- Holds the adjustable finger ring on a trumpet's third slide. The ring's rod slides in it and is clamped where the player's hand wants it.
- Datum: the slide tube's axis. The tube is brass, 13.5 mm outside, wall 0.375 mm; the part stands on its top line.
- The rod is 4 mm square, parallel to the tube, with its axis at 10 mm. It must slide freely and not turn.
- An M3 x 0.5 hand screw comes from above and presses on the rod. The underside of its head stands at 16.4 mm when tight.
- The finger pushes the ring along the tube with 30 N, at 21.2 mm.
- Sweat; silver-plated neighbours.
- One per trumpet, 20,000 a year.

A square rod needs a square hole to keep the ring upright. The holder is a block of C360 brass, 10 mm long, 7 mm wide and 10 mm high, sawn from bar, drilled and broached to 4.1 mm square. That gives the rod 0.1 mm of play and leaves side walls of 1.45 mm.

The metal goes where the screw needs it: 3.45 mm above the rod, almost seven turns of M3 x 0.5. The top stays 0.9 mm under the screw's head, so the tip always clamps first. Below the rod 1.2 mm remains at the thinnest.

The underside is hollowed to 13.5 mm diameter and soft-soldered to the tube. The finger's moment there is 30 x (21.2 - 6.75) = 430 N·mm. Over a seat of 7 x 10 mm that is about 4 MPa, modest for solder. The block is silver-plated.

CAD program (CadQuery, mm):

```python
"""Ring holder. The origin is on the rod's axis, 10 mm above the slide tube's; x runs along the tube, z up."""

import cadquery as cq

OUTER_D = 13.5
STUD_D = 3
HOLDER_L = 10
HOLDER_W = 7
HOLDER_HOLE = 4.1
HOLDER_H = 10
HOLDER_TOP = 5.5
HOLDER_HOLLOW = (OUTER_D, (0, 0, -10))


def rod(d, z0, z1):
    """A cylinder on the z axis."""
    return cq.Workplane("XY", origin=(0, 0, z0)).circle(d / 2).extrude(z1 - z0)


def cross_rod(d, at, length=30):
    """A cylinder along x, for the hollow in which a tube of diameter d lies."""
    return cq.Workplane("YZ", origin=at).circle(d / 2).extrude(length / 2, both=True)


holder = (
    cq.Workplane("XY", origin=(0, 0, HOLDER_TOP - HOLDER_H / 2))
    .box(HOLDER_L, HOLDER_W, HOLDER_H)
    .cut(cq.Workplane("XY").box(HOLDER_L, HOLDER_HOLE, HOLDER_HOLE))
    .cut(rod(STUD_D, 0, HOLDER_TOP))
    .cut(cross_rod(*HOLDER_HOLLOW))
)

result = holder
```
